Please design the blade that throttles the exhaust of a chemical cabinet. It sits in an upright PP collar of 152 mm bore, on a level PP spindle of 12 mm diameter that crosses the collar's axis.

A lever turns the spindle through 75°, starting with the blade upright, in line with the flow. The cabinet must never lose its exhaust, so some of the bore has to stay open at the other end of that travel. The blade mustn't touch the collar anywhere on the way.

The spindle is put in first, through its bearings. The blade then comes down from the collar's open top, 80 mm above the spindle's axis, and is fixed from there.

The fan draws at up to 500 Pa. Fumes of HF, HCl, peroxide and ammonia pass at 15 to 35 °C. We build 20 cabinets a year.

The blade is a disc of 148 mm, routed from 6 mm PP sheet. PP stands these fumes and welds to the PP spindle.

A groove across one face, 12.4 mm wide and 3 mm deep, sets the disc astride the spindle, and it is welded there. At that depth the round spindle is only 10.4 mm wide, so the disc can sit up to 1 mm off centre across it. Nothing locates it along the spindle: hold it upright with equal gaps to the collar at both ends, about 1.5 mm each, while it is welded. The disc then lies 3 to 9 mm off the spindle's axis. Its rim sweeps a radius of √(74² + 9²) = 74.5 mm, which clears the 76 mm of the collar by 1.5 mm. If it sits 1 mm off centre across the spindle, it sweeps √(75² + 9²) = 75.5 mm and still clears by 0.5 mm.

At 75° the disc covers about 17,200 mm² x sin 75° = 16,600 mm² of the bore's 18,150, so more than 5 % stays open.

The draught is 500 Pa x 0.0172 m² = 8.6 N. Even if the 3 mm under the groove took the bending alone, half of that at 31 mm gives 4.3 N x 31 mm / 222 mm³ = 0.6 MPa.

CAD program (build123d, mm):

```python
"""Throttle blade, drawn flat. The origin is the middle of its grooved face; the spindle's axis runs along y at z = -3."""

from build123d import *

CUT = Mode.SUBTRACT


def mid(pair):
    return (pair[0] + pair[1]) / 2


def span(pair):
    return pair[1] - pair[0]


def about(centre, size):
    return centre - size / 2, centre + size / 2


HOUSING, HOUSING_PLAY = 3, 0.4  # the groove's depth, and how much wider it is than the spindle's diameter
EXHAUST_D = 160
EXHAUST_WALL = 4
THROTTLE_SPINDLE = 12
THROTTLE_BLADE = 6


def discs(d, points, zs, mode=Mode.ADD, plane=Plane.XY):
    with BuildSketch(plane.offset(zs[0])) as circles:
        with Locations(*points):
            Circle(d / 2)
    extrude(circles.sketch, span(zs), dir=plane.z_dir, mode=mode)


def slots(length, width, points, zs, turn=0, plane=Plane.XY):
    with BuildSketch(plane.offset(zs[0])) as outlines:
        with Locations(*points):
            SlotOverall(length, width, rotation=turn)
    extrude(outlines.sketch, span(zs), dir=plane.z_dir, mode=CUT)


def housing(us, vs, face):
    """The groove in one face of the blade that takes the spindle. Its round ends run out past the rim."""
    width, length = sorted((span(us) + HOUSING_PLAY, span(vs) + HOUSING_PLAY))
    slots(length + width, width, [(mid(us), mid(vs))], about(face, 2 * HOUSING), 90 * (span(vs) > span(us)))


with BuildPart() as part:
    discs(EXHAUST_D - 2 * EXHAUST_WALL - 4, [(0, 0)], (0, THROTTLE_BLADE))
    housing(about(0, THROTTLE_SPINDLE), about(0, EXHAUST_D), 0)

result = part.part
```
